Where two lengths of busbar trunking meet, their cut ends stand 4 mm apart, give or take 0.5 mm, and the gap must be sealed against dust and hosed water round the back and sides. Measured from the casing's front face and centreline, each end is a trough of 0.8 mm sheet, 80 mm wide outside with its floor 18.5 mm back, and flanges of doubled sheet that run out to 46 mm at the front. A steel sleeve wraps the trough: 81.2 mm wide inside, floor 19.1 mm back, inside bends of 1 mm, sides ending 5.6 mm behind the face. Across the front lies another soft gasket with a window 73 mm wide, which this one must meet to close the ring. Insulators 56.1 mm wide, reaching 12.5 mm back, pass through the middle. One per length: 30,000 a year.

The gap varies by a quarter of its size, so the seal has to be soft and thick. Closed-cell EPDM sponge, 6 mm thick, is squeezed by a third at 4 mm, and by 25 to 42% over the tolerance.

It is cut with a die from self-adhesive sheet as a flat U, and stuck to one casing's end before the next length arrives.

The U is 81.2 mm wide and its foot lies 19.1 mm back, with 1 mm corners, so it sits snugly in the sleeve and cannot be pushed outward. Its strip is 6 mm wide, which covers the sheet's edge and leaves the insulators 0.6 mm at the floor.

At the top, two ears run out to 46 mm and cross the doubled sheet. They begin 5.5 mm behind the face, just above the sleeve's sides, and stand 0.5 mm proud of it. There they press into the front gasket, which closes the ring.

The part in CadQuery (millimetres):

```python
"""Rear gasket. Squeezed between the cut ends of two casings: it closes the ring of the seal, and takes up their length tolerance."""

import cadquery as cq

HEIGHT = 92
DEPTH = 27.5
TROUGH = 80
LIP = 9
BACK = LIP - DEPTH
RIM = 0.6
BUTT_T, BUTT_PROUD = 6, 0.5  # rear gasket: free thickness and width, and how far it stands into the front one
CHANNEL_T = 1


def butt_section():
    """A U that follows the trough, with two ears that cross the doubled sheet and meet the front gasket."""
    outer = TROUGH / 2 + RIM
    foot = BACK - RIM
    right = [
        (outer, foot),
        (outer, BUTT_PROUD - BUTT_T),
        (HEIGHT / 2, BUTT_PROUD - BUTT_T),
        (HEIGHT / 2, BUTT_PROUD),
        (outer - BUTT_T, BUTT_PROUD),
        (outer - BUTT_T, foot + BUTT_T),
    ]
    left = [(-x, y) for x, y in reversed(right)]
    return cq.Workplane("XY").polyline(right + left).close()


gasket = (
    butt_section()
    .extrude(BUTT_T / 2, both=True)
    .edges("|Z")
    .edges("<Y")
    .fillet(CHANNEL_T)
)

result = gasket
```
